The rod of a pulling oil cylinder that balances a robot's arm. It works in every arm move, two shifts a day, and its seal must not leak.

Datum: the cylinder's pivot, distances along its axis.
- Rod eye: centre moves between 505 and 735 mm. Its threaded end face lies 94 mm nearer the pivot; thread M27 × 2, 44 mm deep.
- Rod seal and guide: 35 mm bore, from 359 to 375 mm. The rod is pushed through from inside, eye end first.
- Piston: 52 mm long, blind M27 × 2 thread 33 mm deep in its front face. It must stay between 18.5 and 341.5 mm.
- Cylinder bore 70 mm, oil on the rod side, up to 150 bar.
- Paint dust outside. 300 a year.

At 150 bar the pull is 2,886 mm² × 15 MPa = 43 kN. The weakest place is the 24 mm neck beside each thread: 43,000 / 452 = 96 MPa, which 42CrMo4 bears with ample reserve for repeated load.

The length between shoulders follows from the piston's room. It must lie between 300 and 340 mm; 336 leaves about 4 mm behind the piston when drawn in and 36 mm in front when drawn out. Only full-diameter rod then ever stands in the seal.

The rod is turned and threaded, then induction-hardened, ground and hard-chromed to 34.95 mm, since dust on a soft rod would score it and cut the seal. The 6 mm necks give the threading tool its run-out and let both shoulders seat. At the eye end a cone from 32 mm over 4 mm opens the seal gently during assembly.

CAD program (build123d, mm):

```python
"""Piston rod. Its origin is the rod eye's centre, not the cylinder's pivot; z points from the pivot toward the eye."""

import math
from dataclasses import dataclass
from build123d import *

LEAD = 0.5  # lead-in chamfer
CUT = Mode.SUBTRACT


def outline(corners):
    """A sketch through corners (x, y) or (x, y, radius)."""
    with BuildSketch() as sketch:
        Polygon(*[corner[:2] for corner in corners], align=None)
        for x, y, *radius in corners:
            if any(radius):
                fillet(sketch.vertices().sort_by_distance((x, y, 0))[0], radius[0])
    return sketch.sketch


def turned(profile, at=Plane.XY, mode=Mode.ADD):
    """Revolves corners (radius, z) about a plane's normal."""
    sketch = Plane(at.origin, x_dir=at.x_dir, z_dir=-at.y_dir) * outline(profile)
    revolve(sketch, Axis(at.origin, at.z_dir), mode=mode)


def steps(start, *lengths, way=1):
    """Corners of a turned outside (way 1) or bore (way -1) from z = start through (diameter, to z); edges are chamfered."""
    corners, z = [], start
    for k, (d, to) in enumerate(lengths):
        before = (d - lengths[k - 1][0]) * way / 2 if k else math.inf
        after = (d - lengths[k + 1][0]) * way / 2 if k + 1 < len(lengths) else math.inf
        corners += [(d / 2 - way * LEAD, z), (d / 2, z + LEAD)] if d and before > LEAD else [(d / 2, z)]
        corners += [(d / 2, to - LEAD), (d / 2 - way * LEAD, to)] if d and after > LEAD else [(d / 2, to)]
        z = to
    return corners


@dataclass(frozen=True)
class Round:
    """A turned shape from z = start: steps (diameter, to z) of its outside and of its bore."""

    start: float
    outside: tuple
    bore: tuple = ()

    @property
    def end(self):
        return self.outside[-1][1]

    def profile(self):
        return steps(self.start, *self.outside) + steps(self.start, *(self.bore or [(0, self.end)]), way=-1)[::-1]


ROD_D = 35
PISTON_Z = -430
ROD_THREAD = (27, 2)
ROD_NECK = (24, 6)
EYE_SHANK = 94
PISTON_ROD = Round(PISTON_Z - 30, ((ROD_THREAD[0], PISTON_Z - ROD_NECK[1]), (ROD_NECK[0], PISTON_Z), (ROD_D - 0.05, -EYE_SHANK), (ROD_NECK[0], ROD_NECK[1] - EYE_SHANK), (ROD_THREAD[0], 40 - EYE_SHANK)))
ROD_LEAD = (32, 4)  # the rod enters the gland's seal on a cone: its small end, and its length

small, length = ROD_LEAD
with BuildPart() as part:
    turned(PISTON_ROD.profile())
    turned([(small / 2, 0), (ROD_D / 2, -length), (ROD_D / 2, 0)], Plane.XY.offset(-EYE_SHANK), CUT)

result = part.part
```
